This part ends the swing of a robot arm about its vertical axis. A steel dog on the turning side strikes it, and it passes the blow to an elastic pad. Radii are from the axis, heights from the floor of the pocket in which the part slides.

- Pocket: an arc 14 mm wide at 64 mm mean radius, 15 mm deep. Higher up, the walls stand at radii 57.5 and 71.5 mm.
- Pads: one on each side, 11 mm wide and 25 mm high, starting 12° from the part's mid-line.
- Dog: radii 58 to 70 mm, its tip 25.5 mm up, under a disc at 34 mm. At either end of travel its flat flank stands parallel to the mid-line, 4.5 mm from it.
- Blow: about 12 kN. The part then slides up to 15 mm.
- Greasy, indoors. 1,500 a year.

The dog comes from above and the pads lie below it, so the block needs two storeys. The lower one is an arc segment 12 mm wide, spanning 24° and 25 mm high. It fills the space between the pads, covers all but the edges of their end faces and slides with 1 mm of play on each side of the pocket; higher up, the inner wall leaves it 0.5 mm. The dog passes 0.5 mm over it.

On top stands a lug 9 mm wide, which puts its flanks where the dog's lie flat. It ends at 33.5 mm, 0.5 mm under the disc, so 8 mm of height is in contact.

The blow acts 4.5 mm above the lug's root: 12,000 × 4.5 / (12 × 9² / 6) = 333 MPa. Soft C45 would be close to yielding, so the block is hardened to 40 HRC. If the lug met the lower storey in two sharp corners, quenching or a blow could start a crack there, so both have a 0.4 mm radius, which stays 0.1 mm under the dog's tip. It is milled from flat bar, since the steps are simple and the dog needs true flanks, and blackened against rust.

CAD program (CadQuery, mm):

```python
"""Stop block."""

import math
import cadquery as cq


def polar(r, angle, x=0, y=0):
    return x + r * math.cos(math.radians(angle)), y + r * math.sin(math.radians(angle))


PILOT = 2  # depth of the recesses that centre one piece on the next
J1_SEAT = 156
J1_OUT = J1_SEAT + 21
STOP_R = 64
STOP_W = 12
STOP_SUNK = 15
STOP_LUG = 9
STOP_BLOCK_SPAN = 24
STOP_PAD_H = 25
STOP_FLOOR = J1_SEAT - STOP_SUNK


def stop_arc(width, span, corner, height):
    """A stretch of the J1 stop's track, about X."""
    inner, outer = STOP_R - width / 2, STOP_R + width / 2
    return (
        cq.Workplane("XY")
        .moveTo(*polar(inner, -span / 2))
        .lineTo(*polar(outer, -span / 2))
        .threePointArc((outer, 0), polar(outer, span / 2))
        .lineTo(*polar(inner, span / 2))
        .threePointArc((inner, 0), polar(inner, -span / 2))
        .close()
        .extrude(height)
        .edges("|Z")
        .fillet(corner)
    )


STOP_H = J1_OUT - PILOT - 0.5 - STOP_FLOOR

# the pads on both sides of the lug
pad_y = (STOP_R + STOP_LUG) / 4
pads = (
    cq.Workplane("XY", origin=(0, 0, STOP_PAD_H))
    .pushPoints([(STOP_R, -pad_y), (STOP_R, pad_y)])
    .rect(2 * STOP_W, (STOP_R - STOP_LUG) / 2)
    .extrude(STOP_H - STOP_PAD_H)
)

stop = stop_arc(STOP_W, STOP_BLOCK_SPAN, 1, STOP_H).cut(pads)
stop = stop.edges("|X").edges("<Z").fillet(0.4)  # the lug's root; it stays under the dog's tip

result = stop
```
